Each corner of a photomask needs holding down when its storage box is shut. This part does it from the lid; 40,000 a year, four to a box.

Datum: the lid's ceiling, midway between two 2 mm pegs. These stand 5.2 mm apart, square to the box's diagonal, with crush ribs 2.4 mm over the tips. x and y point outward to the two walls.

The mask's edges lie at x −9.5 and y −9.5, its top 10.1 mm below the ceiling. Touch only its 0.4 mm, 45 degree chamfer, 24.5 mm inward along each edge, close to the supports beneath. Along either edge a rail may rise to 12.1 mm below the ceiling, with a slot 4 mm wide at the contact, 14 mm down. Guides begin 27.5 mm along.

Hold the corner with 1.6 to 5 N, although the lid may sit 0.25 mm high. All four corners differ only by a quarter turn. It is washed at 50 °C with the box open, and must drain static and shed nothing.

Two mirrored contacts suggest one hub with two equal leaves, and one mould serves all corners. Dissipative polycarbonate drains the charge and is soft against the glass.

Each leaf ends in a 45 degree nose that lies flat on the chamfer, set 0.8 mm into the mask. With the lid 0.25 mm high, 0.55 mm of bend remains. At an estimated 2.1 N/mm that gives 1.2 N a nose, 2.3 N a corner.

The leaves lie level with the contact, so the noses rise almost without wiping. They are 1.6 mm thick and widen towards the hub, which evens out the stress; a 6 mm radius eases the crotch. At the full 0.8 mm I estimate 10 MPa there, low enough to limit creep.

Stiff fingers stand up from the leaf ends to 2 mm below the ceiling and stop the leaves being overbent in a fall. The hub has 1.2 mm walls and opens downward for rinsing and for the tool that heat-stakes the pegs over its 1.6 mm floor.

The model, in FreeCAD:

```python
"""Retainer. Drawn free. The origin is the middle of the hub's face that seats on the lid's ceiling."""

import math

import FreeCAD as App
import Part
from FreeCAD import Vector

MASK = 152
MASK_CHAMFER = 0.4
MASK_TOP = 23.5
WALL = 2.4
RIB = 1.5
THIN = 1.2
RIB_DRAFT = 0.5
ROOT_R = 0.5
PEG_HOLE = 2.1
PEG_GRIP = 1.6
RIM = 20
LID_H = 16
CEILING = LID_H - WALL
HUB_AT, HUB, HUB_R, PEG_AT = 85.5, 11, 2.5, 2.6
FINGER_IN, FINGER_END, FINGER_L, FINGER_W, FINGER_GAP = 77.3, 59.5, 7, 4, 2
NOSE_AT, NOSE_T, NOSE_H, PRELOAD = 61, 2.2, 1.4, 0.8
ARM_T, CROTCH_AT, CROTCH_R = 1.6, 81, 6  # 1.7 N a finger at 7 MPa, 10 at the crotch; the box is washed open and empty
FLANGE = HUB + 2 * ROOT_R + 0.2
TOUCH_Z = MASK_TOP - MASK_CHAMFER / 2 - PRELOAD - RIM - CEILING  # from the ceiling, with the leaves free
ARM_Z = TOUCH_Z + NOSE_H
Z = Vector(0, 0, 1)


def inset(height, taper):
    """How far a drafted wall leans in over a height."""
    return abs(height) * math.tan(math.radians(taper))


def drafted(wire, height, taper):
    """A solid that rises (or falls) from a level wire and narrows on the way."""
    far = wire.makeOffset2D(-inset(height, taper), 2)
    far.translate(Vector(0, 0, height))
    return Part.makeLoft([wire, far], True, True)


def rounded_square(size, radius, z):
    """A square wire with round corners, centred on the Z axis."""
    half, start = size / 2, size / 2 - radius
    mid = start + radius * math.sqrt(0.5)
    side = Part.LineSegment(Vector(half, -start, z), Vector(half, start, z)).toShape()
    corner = Part.Arc(Vector(half, start, z), Vector(mid, mid, z), Vector(start, half, z)).toShape()
    return Part.Wire([e.rotated(Vector(0, 0, 0), Z, angle) for angle in (0, 90, 180, 270) for e in (side, corner)])


def prism(points, along):
    """A polygon through points, extruded along a vector."""
    return Part.Face(Part.makePolygon(points + points[:1])).extrude(along)


def fin(corners, thick, root):
    """A rib in the XZ plane through corners (x, z), thickest at z = root and drafted from there."""
    xs, zs = [c[0] for c in corners], [c[1] for c in corners]
    height = max(zs) - min(zs) + 1
    wide, narrow = thick / 2, thick / 2 - inset(height, RIB_DRAFT)
    section = [(-narrow, -height), (narrow, -height), (wide, 0), (narrow, height), (-narrow, height), (-wide, 0)]
    body = prism([Vector(min(xs) - 1, y, root + z) for y, z in section], Vector(max(xs) - min(xs) + 2, 0, 0))
    outline = prism([Vector(x, -thick, z) for x, z in corners], Vector(0, 2 * thick, 0))
    return body.common(outline)


inner, end, crotch = FINGER_IN - HUB_AT, FINGER_END - HUB_AT, CROTCH_AT - HUB_AT
touch, outer = (MASK - MASK_CHAMFER) / 2 - HUB_AT, inner + FINGER_W
nose = fin([(touch - NOSE_H, ARM_Z), (touch + NOSE_H, TOUCH_Z - NOSE_H), (touch + NOSE_H + 1, TOUCH_Z - NOSE_H),
            (outer - THIN, ARM_Z - 1), (inner + THIN / 2, ARM_Z + 3),
            (touch - NOSE_H + inset(0.6, RIB_DRAFT), ARM_Z + 0.6)], NOSE_T, ARM_Z)

# A channel that is open to the wall; in a fall it meets the ceiling before its leaf is overbent
finger_h = -ARM_Z - FINGER_GAP
lean = inset(finger_h, 1)
x0, y0, y1 = inner + RIB, end + RIB, end + FINGER_L - RIB
channel = drafted(Part.makePlane(FINGER_W, FINGER_L, Vector(inner, end, ARM_Z)).OuterWire, finger_h, 1)
slot = prism([Vector(x0, y0, ARM_Z), Vector(x0, y1, ARM_Z),
              Vector(x0, y1 + lean, -FINGER_GAP), Vector(x0, y0 - lean, -FINGER_GAP)], Vector(FINGER_W, 0, 0))
slot_back = prism([Vector(x0, y0, ARM_Z), Vector(x0, y0, -FINGER_GAP), Vector(x0 - lean, y0, -FINGER_GAP)],
                  Vector(0, y1 - y0, 0))
# The slot's two inner corners widen as quarter cones
slot_corners = [Part.makeCone(0, lean, finger_h, Vector(x0, y, ARM_Z), Z, 90).rotated(Vector(x0, y, ARM_Z), Z, angle)
                for y, angle in ((y0, 180), (y1, 90))]
groove = slot.multiFuse([slot_back] + slot_corners).removeSplitter()
finger = channel.cut(groove).fuse(nose.translated(Vector(0, NOSE_AT - HUB_AT, 0)))

# Leaves, with the crotch between them rounded, and the flange around the hub
crotch_point = Vector(crotch, crotch, ARM_Z)
diagonal = Vector(-1, -1, 0).normalize()
edge_dir = Vector(inner - crotch, end + FINGER_L - crotch, 0).normalize()
half_angle = edge_dir.getAngle(diagonal)
flange_r = HUB_R + (FLANGE - HUB) / 2
flange_mid = FLANGE / 2 - flange_r + flange_r * math.sqrt(0.5)
arm = [(inner, end + FINGER_L), (inner, end), (outer, end), (outer, end + FINGER_W), (FLANGE / 2, -HUB / 2),
       (FLANGE / 2, FLANGE / 2 - flange_r)]
side = [crotch_point + edge_dir * (CROTCH_R / math.tan(half_angle))] + [Vector(x, y, ARM_Z) for x, y in arm]
other = [Vector(p.y, p.x, p.z) for p in reversed(side)]
crotch_mid = crotch_point + diagonal * (CROTCH_R / math.sin(half_angle) - CROTCH_R)
leaves = Part.Wire(Part.makePolygon(side).Edges
                   + [Part.Arc(side[-1], Vector(flange_mid, flange_mid, ARM_Z), other[0]).toShape()]
                   + Part.makePolygon(other).Edges
                   + [Part.Arc(other[-1], crotch_mid, side[0]).toShape()])
retainer = drafted(leaves, -ARM_T, 1)
retainer = retainer.multiFuse([finger, finger.mirror(Vector(0, 0, 0), Vector(1, -1, 0))]).removeSplitter()

# Hub, open on the same side as the lid for the staking tool and the rinse
hub = drafted(rounded_square(HUB, HUB_R, ARM_Z), -ARM_Z, RIB_DRAFT)
retainer = retainer.fuse(hub).removeSplitter()
root = [e for e in retainer.Edges
        if all(abs(v.Z - ARM_Z) < 0.01 and max(abs(v.X), abs(v.Y)) < HUB / 2 + 0.01 for v in e.Vertexes)]
retainer = retainer.makeFillet(ROOT_R, root)
cavity = drafted(rounded_square(HUB - 2 * THIN, HUB_R - THIN, ARM_Z - ARM_T), ARM_T - ARM_Z - PEG_GRIP, RIB_DRAFT)
retainer = retainer.cut(cavity)
for angle in (-45, 135):
    at = Vector(PEG_AT * math.cos(math.radians(angle)), PEG_AT * math.sin(math.radians(angle)), -PEG_GRIP - 1)
    retainer = retainer.cut(Part.makeCylinder(PEG_HOLE / 2, PEG_GRIP + 1, at))

result = retainer
Part.show(result)
```
